Left rear quarter of the skin round an outdoor robot's base. It keeps rain and hands out and carries a light.

Datum: base centre at ground level; x rearward, y left, in mm.
- Outside: circle of radius 295 with a flat at y 273, top at z 468, skirt down to z 62 beside the wheel.
- Front cover's edge at x 96; right half bonded on at y 0.
- M5 side screws at x 107, z 152 and 410, through tongues with their face at y 269; the seam must be adjustable.
- Floor plate top at z 136; M5 screw from below at x 251, y 100.
- Half of a switch opening, 76 wide, z 188 to 262; panel face at x 267.
- Light at z 231, 22° to 58° from the rear: LED strip 10 x 3, lens 15 x 3.
- A 4 mm lead runs inside at z 300.
- Ten a year.

At ten a year a mould can't pay, and the piece needs curves, clips and seats in one shell. It is sintered from PA12, then filled, sanded and painted.

The wall is 4 mm. Three ribs, 8 mm high and 8 mm deep, run round the inside to stiffen it. The light gets a housing behind the wall, with a bed for the strip, a seat for the lens and a hole for the lead. Two printed clips hold the lead.

At the centre plane, 6 mm flanges widen the bond beyond the bare wall. Three 8 mm pegs line the halves up while the adhesive sets.

A foot stands on the floor plate and takes a threaded insert, so the cover's weight doesn't hang on the side screws. Those pass through 6.6 mm holes, which let the seam be set by 0.8 mm each way. A rim round the switch opening reaches in to within 1 mm of the panel. At the rear the skirt is cut up to z 103.

CAD program (CadQuery, mm):

```python
"""Left rear cover. Drawn from the brief's datum, but with left at -y; the result is then turned 35 degrees about z and 33 about y, as it lies in the printer."""

import math
import cadquery as cq

T79 = 7.94
CLEAR = {3: 3.4, 4: 4.5, 5: 5.5, 6: 6.6, 8: 9.0}
GLUE, BUTT = 0.2, 0.05  # bond line round a piece that is let in; half that of a butt joint
BASE_R, BASE_HALF, WALL = 295, 273, 4  # a circle with a flat over each wheel
SKIRT_Z, SKIRT_TUCK, SKIRT_X, NOTCH_Z, NOTCH_X = 62, 7, 190, 103, 216
GROOVE_Z, GROOVE_W, GROOVE_DEPTH = 132, 14, 5
SHOULDER_Z, COVER_TOP, SHOULDER_IN = 446, 468, 8
SEAM_X = 97
COVER_SCREW_X = 107
COVER_SCREW_Z = (152, 410)
LIGHT_Z, LIGHT_W, LIGHT_ANGLES, LENS_T, LED_W, LED_T = 231, 15, (22, 58), 3, 10, 3
LIGHT_SUNK, LIGHT_RIM = 2, 2  # each lens lies in a shallow recess
LENS_R = BASE_R - LIGHT_SUNK
LED_BED = LENS_R - LENS_T - GLUE - LED_T - 2
RIB_Z, RIB_H, RIB_DEPTH = (272, 390, 452), 8, 8
FOOT_X, FOOT_Y = 251, 100  # cover feet on the floor plate
HATCH_W, HATCH_Z, HATCH_RIM = 76, (188, 262), 6  # opening for the isolator
BOND_X, BOND_T, PEG_D, PEG_L = (281, 293), 6, 8, 5  # flanges and pegs that line up the left and right sections
REAR_BONDS = [(148, 186), (262, 450)]
REAR_PEGS = [(287, 165), (287, 330), (287, 430)]
LEAD_R = 278
LEAD_Z = 300
CLIP_ANGLES = (326, 345)
REAR_LAY = 35
REAR_TILT = 33
DECK_TOP = 470
CASTER_H = 128
FLOOR_Z = CASTER_H
FLOOR_TOP = FLOOR_Z + T79
PANEL_X = 267


def polar(r, degrees):
    return r * math.cos(math.radians(degrees)), r * math.sin(math.radians(degrees))


def block(x, y, z):
    """A box between two values on each axis."""
    size = (abs(x[1] - x[0]), abs(y[1] - y[0]), abs(z[1] - z[0]))
    return cq.Workplane("XY").box(*size, centered=False).translate((min(x), min(y), min(z)))


def rod(d, start, end):
    """A cylinder between two points."""
    way = cq.Vector(*end) - cq.Vector(*start)
    return cq.Workplane(obj=cq.Solid.makeCylinder(d / 2, way.Length, cq.Vector(*start), way))


def base_plate(r, half, z, height):
    """A plate with the base's outline, centred on height z."""
    return (
        cq.Workplane("XY", origin=(0, 0, z - height / 2))
        .circle(r)
        .extrude(height)
        .intersect(cq.Workplane("XY", origin=(0, 0, z)).box(2 * BASE_R, 2 * half, 2 * height))
    )


def arc_middle(start, end):
    """The middle of an arc that is upright at its start."""
    across, up = start[0] - end[0], end[1] - start[1]
    r = (across**2 + up**2) / (2 * across)
    turn = math.atan2(up, abs(r) - abs(across)) / 2
    return start[0] - r + r * math.cos(turn), start[1] + abs(r) * math.sin(turn)


def skin(inset=0):
    """The base's outer body, or the room that lies inset inside it."""
    r, half, over = BASE_R - inset, BASE_HALF - inset, 1 if inset else 0
    low, high = GROOVE_Z - GROOVE_W / 2 - inset, GROOVE_Z + GROOVE_W / 2 + inset
    bottom, top = SKIRT_Z - over, COVER_TOP + over
    hem, shoulder = (r - SKIRT_TUCK, bottom), (r - SHOULDER_IN, top)
    body = (
        cq.Workplane("XZ")
        .moveTo(0, bottom)
        .lineTo(*hem)
        .threePointArc(arc_middle((r, low), hem), (r, low))
        .threePointArc((r - GROOVE_DEPTH, GROOVE_Z), (r, high))
        .lineTo(r, SHOULDER_Z)
        .threePointArc(arc_middle((r, SHOULDER_Z), shoulder), shoulder)
        .lineTo(0, top)
        .close()
        .revolve(360, (0, 0, 0), (0, 1, 0))
    )
    right, left = (half - SHOULDER_IN, top), (SHOULDER_IN - half, top)
    flats = (
        cq.Workplane("YZ", origin=(-BASE_R - 1, 0, 0))
        .moveTo(-half, bottom - 1)
        .lineTo(half, bottom - 1)
        .lineTo(half, SHOULDER_Z)
        .threePointArc(arc_middle((half, SHOULDER_Z), right), right)
        .lineTo(*left)
        .threePointArc(arc_middle((-half, SHOULDER_Z), left), (-half, SHOULDER_Z))
        .close()
        .extrude(2 * (BASE_R + 1))
    )
    return body.intersect(flats)


def arc_slot(r0, r1, width, angles):
    """A slot with round ends that follows the base's circle at the height of the lights."""
    slot = (
        cq.Workplane("XZ")
        .moveTo((r0 + r1) / 2, LIGHT_Z)
        .rect(r1 - r0, width)
        .revolve(angles[1] - angles[0], (0, 0, 0), (0, 1, 0))
        .rotate((0, 0, 0), (0, 0, 1), angles[0])
    )
    for angle in angles:
        slot = slot.union(rod(width, (*polar(r0 - 1, angle), LIGHT_Z), (*polar(r1 + 1, angle), LIGHT_Z)))
    ring = cq.Workplane("XY", origin=(0, 0, LIGHT_Z - width)).circle(r1).circle(r0).extrude(2 * width)
    return slot.intersect(ring)


def light_channel(cover, angles):
    """Behind the wall: a housing with a seat for the lens, a bed for the LED strip and a hole for its bare lead."""
    lead = max(angles, key=lambda a: abs(polar(1, a)[1]))
    return (
        cover.union(arc_slot(LED_BED - 3, BASE_R - 1, LIGHT_W + 7, angles))
        .cut(arc_slot(LENS_R, BASE_R + 1, LIGHT_W + 2 * LIGHT_RIM, angles))
        .cut(arc_slot(LENS_R - LENS_T - GLUE, BASE_R + 1, LIGHT_W + 2 * GLUE, angles))
        .cut(arc_slot(LED_BED, BASE_R + 1, LED_W + 1, angles))
        .cut(rod(6, (*polar(LED_BED - 5, lead), LIGHT_Z), (*polar(LED_BED + 1, lead), LIGHT_Z)))
    )


def lead_clip():
    """The lead runs along y through the origin and is pushed in from above; the wall lies toward +x."""
    return (
        block((-6, BASE_R - WALL / 2 - LEAD_R), (-4, 4), (-6, 5))
        .cut(rod(5.5, (0, -5, 0), (0, 5, 0)))
        .cut(block((-1.7, 1.7), (-4, 4), (0, 5)))
    )


def rear_shell():
    """The left rear part of the covers' wall, with its ribs, and the skirt cut up at the rear."""
    shell = skin().cut(skin(WALL))
    corners = [(SKIRT_X - 40, SKIRT_Z - 5), (SKIRT_X - 3, SKIRT_Z - 5), (NOTCH_X, NOTCH_Z), (BASE_R + 5, NOTCH_Z), (BASE_R + 5, 0), (SKIRT_X - 40, 0)]
    notch = (
        cq.Workplane("XZ")
        .polyline(corners)
        .close()
        .extrude(BASE_R)
        .edges(cq.selectors.NearestToPointSelector((NOTCH_X, -BASE_R / 2, NOTCH_Z)))
        .fillet(15)
    )
    shell = shell.cut(notch)
    for z in RIB_Z:
        rib = base_plate(BASE_R - WALL / 2, BASE_HALF - WALL / 2, z, RIB_H).cut(
            base_plate(BASE_R - WALL - RIB_DEPTH, BASE_HALF - WALL - RIB_DEPTH, z, RIB_H)
        )
        shell = shell.union(rib)
    return shell.intersect(block((SEAM_X, BASE_R + 1), (-BASE_R, -BUTT), (0, DECK_TOP)))


def cover_foot():
    """A pad that stands on the floor plate, with a hole for a threaded insert."""
    top = FLOOR_TOP + 16
    return (
        block((FOOT_X - 8, BASE_R), (-FOOT_Y - 8, -FOOT_Y + 8), (FLOOR_TOP, top))
        .intersect(skin(WALL / 2))
        .cut(rod(6, (FOOT_X, -FOOT_Y, FLOOR_TOP), (FOOT_X, -FOOT_Y, top - 4)))
    )


def rear_cover():
    cover = light_channel(rear_shell(), [360 - a for a in reversed(LIGHT_ANGLES)])
    cover = cover.union(cover_foot())
    screws = (
        cq.Workplane("XZ")
        .pushPoints([(COVER_SCREW_X, z) for z in COVER_SCREW_Z])
        .circle(CLEAR[6] / 2)  # wide for M5, so that the seam can be set
        .extrude(BASE_R)
    )
    cover = cover.cut(screws)
    # flanges on the joint between the left and the right section
    for z in REAR_BONDS:
        cover = cover.union(block(BOND_X, (-BOND_T, -BUTT), z))
    for angle in CLIP_ANGLES:
        cover = cover.union(lead_clip().translate((LEAD_R, 0, LEAD_Z)).rotate((0, 0, 0), (0, 0, 1), angle))
    hatch = cq.Workplane("YZ", origin=(PANEL_X + 1, 0, sum(HATCH_Z) / 2))
    height = HATCH_Z[1] - HATCH_Z[0]
    frame = (
        hatch.rect(HATCH_W + 2 * HATCH_RIM, height + 2 * HATCH_RIM)
        .extrude(BASE_R - WALL + 0.5 - (PANEL_X + 1))
        .edges("|X")
        .fillet(12 + HATCH_RIM)
    )
    opening = hatch.rect(HATCH_W, height).extrude(40).edges("|X").fillet(12)
    return (
        cover.union(frame)
        .cut(opening)
        .cut(block((0, BASE_R), (-BUTT, BASE_R), (0, DECK_TOP)))
    )


section = rear_cover()
for x, z in REAR_PEGS:
    tip = cq.Solid.makeCone(PEG_D / 2, PEG_D / 2 - 0.6, 1, cq.Vector(x, PEG_L - 1, z), cq.Vector(0, 1, 0))
    peg = rod(PEG_D, (x, -BUTT, z), (x, PEG_L - 1, z)).union(cq.Workplane(obj=tip))
    section = section.union(peg)

result = section.rotate((0, 0, 0), (0, 0, 1), REAR_LAY).rotate((0, 0, 0), (0, 1, 0), REAR_TILT)
```
